- Closes the top, sides and back of a toy robot's trunk and carries its head. Children draw on it.
- Datum: middle of the top's front edge, outer face. Distances run behind and below it.
- A metal roof lies 3 mm below, up to 37 mm wide. Foam tape 1.5 mm thick, 14 to 25 mm behind, sticks this piece to it.
- The chest piece slides over the front from outside; its sides are 45 mm apart and overlap by up to 8.5 mm.
- Shoulder servos stick out sideways from 19 mm off the middle, 9.4 to 31.9 mm behind, with their tops 29.8 mm below. They can take a push on the head.
- The circuit board, 36 mm wide, stands 47 to 48 mm behind. Its battery plug ends 58 mm behind and 27 mm below, and the leads bend 5 mm further. The servo plugs start 39 mm below and end 65 mm behind, and their leads bend 7.5 mm further.
- From behind, a remote's beam must reach the board, a finger its two switches, and a screwdriver the roof's screw (9.5 mm below, through a notch of the board). The board's lamp must show.
- The head is stuck on 12 to 30 mm behind.
- Dry rooms; 200 a year.

Owners should be able to draw on this piece and remake it, so it is one blank of 1.5 mm corrugated card. Both sides and the back flap fold down from the top, and masking tape holds the corners. It is 44.8 mm wide, which lets the chest slide over it with 0.1 mm a side.

The top is 58 mm long. A vertical back there would hit the battery plug, so the flap slopes outward at 72° below level and clears plug and leads. It ends 37.6 mm below, just above the servo plugs.

A window of 38.4 × 22 mm in the flap opens the way for beam, finger and screwdriver, and shows the lamp.

Each side is cut away for 37 mm from the front, up to 29.5 mm below the top. That edge lies 0.3 mm over the shoulder servo, so a push on the head soon goes into the servos and not into the roof. Behind the notch the sides go down to 43 mm and hide most of the board. A second window, in the top behind the head's tape, saves weight.

The part in build123d (millimetres):

```python
"""Back cover. Origin at the middle of the top front edge; both sides and the sloping back flap fold down from the top."""

import math
from build123d import *

CARD = 1.5  # E-flute corrugated card, drawn without its flutes
CARD_R = 1.5  # inside radius of a fold, over a former
FOLD = CARD + CARD_R
SEAM = 0.1  # air where a cut edge meets another panel
RELIEF = 1.5
CHEST_W = 48
COVER_W = CHEST_W - 2 * (CARD + SEAM)
COVER_TOP_D, COVER_H, COVER_HEEL = 58, 43, 63
NOTCH_L, NOTCH_DROP = 37, 29.5  # the sides end just over the shoulder servos, which take a push on the head
FLAP_ANGLE, FLAP_L = 72, 39
WINDOW_W, WINDOW_H, WINDOW_DOWN, WINDOW_CORNER = 38.4, 22, 17, 3  # for the receiver, the lamp, both switches and the roof's screw
TOP_WINDOW_Y, TOP_WINDOW = 38.5, (32, 14)  # lightens the cover's top under the head


def fold_section(way, t, r):
    """The section of a folded sheet: way runs along one face, the sheet lies to its left, r is the inside radius."""
    way = [Vector(p) for p in way]
    runs = [(b - a).normalized() for a, b in zip(way, way[1:])]
    lefts = [Vector(-run.Y, run.X) for run in runs]
    other = [p + (a + b) * t / (1 + a.dot(b)) for p, a, b in zip(way, lefts[:1] + lefts, lefts + lefts[-1:])]
    with BuildSketch(mode=Mode.PRIVATE) as section:
        Polygon(*way, *other[::-1], align=None)
        for k in range(1, len(way) - 1):
            outside, inside = (way[k], other[k]) if runs[k - 1].cross(runs[k]).Z > 0 else (other[k], way[k])
            fillet(section.vertices().sort_by_distance(inside)[0], r)
            fillet(section.vertices().sort_by_distance(outside)[0], r + t)
    return section.sketch


FLAP_DOWN = Vector(0, math.cos(math.radians(FLAP_ANGLE)), -math.sin(math.radians(FLAP_ANGLE)))
FLAP = Plane((0, COVER_TOP_D, 0), x_dir=(1, 0, 0), z_dir=Vector(1, 0, 0).cross(FLAP_DOWN))  # its outer face; y runs down it

x, setback = COVER_W / 2, FOLD * math.tan(math.radians(FLAP_ANGLE / 2))
on_flap = lambda down, depth: tuple(FLAP.from_local_coords((0, down, -depth)))[1:]
top_end = COVER_TOP_D - setback - RELIEF / 2
with BuildPart() as cover:
    with BuildSketch(Plane.XZ):
        add(fold_section([(x, -COVER_H), (x, 0), (-x, 0), (-x, -COVER_H)], CARD, CARD_R))
    extrude(amount=-COVER_TOP_D - FLAP_L)
    with BuildSketch(Plane.YZ):
        Polygon((0, 0), (0, -NOTCH_DROP), (NOTCH_L, -NOTCH_DROP), (NOTCH_L, -COVER_H), (COVER_HEEL, -COVER_H),
                on_flap(FLAP_L, CARD + SEAM), on_flap(2 * FOLD, CARD + SEAM), (top_end, -FOLD), (top_end, 0), align=None)
    extrude(amount=x, both=True, mode=Mode.INTERSECT)
    with BuildSketch(Plane.YZ):
        add(fold_section([on_flap(FLAP_L, 0), (COVER_TOP_D, 0), (0, 0)], CARD, CARD_R))
    extrude(amount=x - FOLD, both=True)
    with BuildSketch(FLAP):  # below its fold the flap covers the sides' edges
        with Locations((0, FOLD)):
            Rectangle(COVER_W, FLAP_L - FOLD, align=(Align.CENTER, Align.MIN))
    extrude(amount=-CARD)
    with BuildSketch(FLAP):
        with Locations((0, WINDOW_DOWN)):
            RectangleRounded(WINDOW_W, WINDOW_H, WINDOW_CORNER)
    extrude(amount=-CARD, mode=Mode.SUBTRACT)
    with BuildSketch():
        with Locations((0, TOP_WINDOW_Y)):
            RectangleRounded(*TOP_WINDOW, WINDOW_CORNER)
    extrude(amount=-CARD, mode=Mode.SUBTRACT)

result = cover.part
```
